- Middle gear of a toy's wheel drive: it takes the motion from a worm and passes it to the wheel's axle.
- Turns loose on a fixed steel pin, Ø1.2, at 240 rpm, between two ABS faces 8.6 mm apart. Datum: the inner face.
- Worm: acetal, single start, module 0.3, pitch Ø3.3. It crosses 3.4 mm from the datum at a centre distance of 5.42; this stage is 25 to 1.
- Axle gear: acetal, 24 teeth, module 0.3, 20°, profile shift -0.3, from 6.5 to 8.3 mm, centre distance 5.42; this stage is 2 to 1.
- A slip clutch limits the axle to about 14 N mm, or 30 at the worst tolerances.
- Light grease, no seals.
- 400,000 pieces a year.

The ratios fix 25 and 12 teeth. Twelve teeth would be undercut at their roots, so the pinion has a profile shift of +0.3, which matches the axle gear's -0.3 and keeps the centre distance.

Both partners are acetal, so this gear is PA6: unlike plastics wear less on each other. At 14 N mm on the axle a pinion tooth carries 14 / 3.6 = 3.9 N, or about 27 MPa over the 1.8 mm contact. At 30 N mm it nears 60 MPa, which has to be tested.

The 25 teeth are 2 mm wide, centred on the worm. The pinion runs from there to the outer face, and a 3.2 mm hub to the inner one, with 0.15 mm of play at each end. The bore is 1.28 mm. Half of the hub's end is stepped back by 0.6 mm, so that the gate's stub can't rub on the wall.

CAD program (FreeCAD, mm):

```python
"""Compound gear. Its axis is z, pointing outward; the brief's datum, the inner face, lies at z = 1.7 (MIDDLE_Y)."""

import math
import FreeCAD as App
import Part
from FreeCAD import Vector

END_PLAY = 0.15
MODULE = 0.3
PINION_TEETH = 12
WORM_WHEEL_TEETH = 25
PINION_SHIFT = 0.3
BACKLASH = 0.04
WORM_WHEEL_W = 2
GEAR_HUB_D = 3.2
GEAR_PIN_D = 1.2
GATE_SUNK = 0.6
MOTOR_Y = 5.1
MIDDLE_Y = 1.7
BEARING_Y = 10.3


def gear(teeth, z, width, shift=0, turn=0):
    """Involute teeth of 20 degrees; one points along x, before the turn."""
    pitch, pressure = MODULE * teeth / 2, math.radians(20)
    base, tip, root = pitch * math.cos(pressure), pitch + MODULE * (1 + shift), pitch - MODULE * (1.25 - shift)
    middle = (root + 1.4 * tip) / 2.4

    def involute(r):
        angle = math.acos(min(base / r, 1))
        return math.tan(angle) - angle

    def half(r):
        return (MODULE * (math.pi / 2 + 2 * shift * math.tan(pressure)) - BACKLASH) / 2 / pitch + involute(pitch) - involute(r)

    def at(r, side, tooth):
        angle = math.radians(turn + 360 * tooth / teeth) + side * half(r)
        return Vector(r * math.cos(angle), r * math.sin(angle), z)

    edges = []
    for k in range(teeth):
        edges += [
            Part.Arc(at(root, -1, k), at(middle, -1, k), at(tip, -1, k)).toShape(),
            Part.LineSegment(at(tip, -1, k), at(tip, 1, k)).toShape(),
            Part.Arc(at(tip, 1, k), at(middle, 1, k), at(root, 1, k)).toShape(),
            Part.LineSegment(at(root, 1, k), at(root, -1, (k + 1) % teeth)).toShape(),
        ]
    return Part.Face(Part.Wire(edges)).extrude(Vector(0, 0, width))


wheel = gear(WORM_WHEEL_TEETH, MOTOR_Y - WORM_WHEEL_W / 2, WORM_WHEEL_W, 0, 90 + 180 / WORM_WHEEL_TEETH)
pinion = gear(PINION_TEETH, MOTOR_Y, BEARING_Y - END_PLAY - MOTOR_Y, PINION_SHIFT)
hub = Part.makeCylinder(GEAR_HUB_D / 2, MOTOR_Y - MIDDLE_Y - END_PLAY, Vector(0, 0, MIDDLE_Y + END_PLAY))
part = wheel.fuse(pinion).fuse(hub).removeSplitter()

part = part.cut(Part.makeCylinder(GEAR_PIN_D / 2 + 0.04, 20))
part = part.cut(Part.makeBox(2, 4, MIDDLE_Y + END_PLAY + GATE_SUNK, Vector(0, -2, 0)))  # the gate lies below the thrust face

result = part.removeSplitter()
Part.show(result)
```
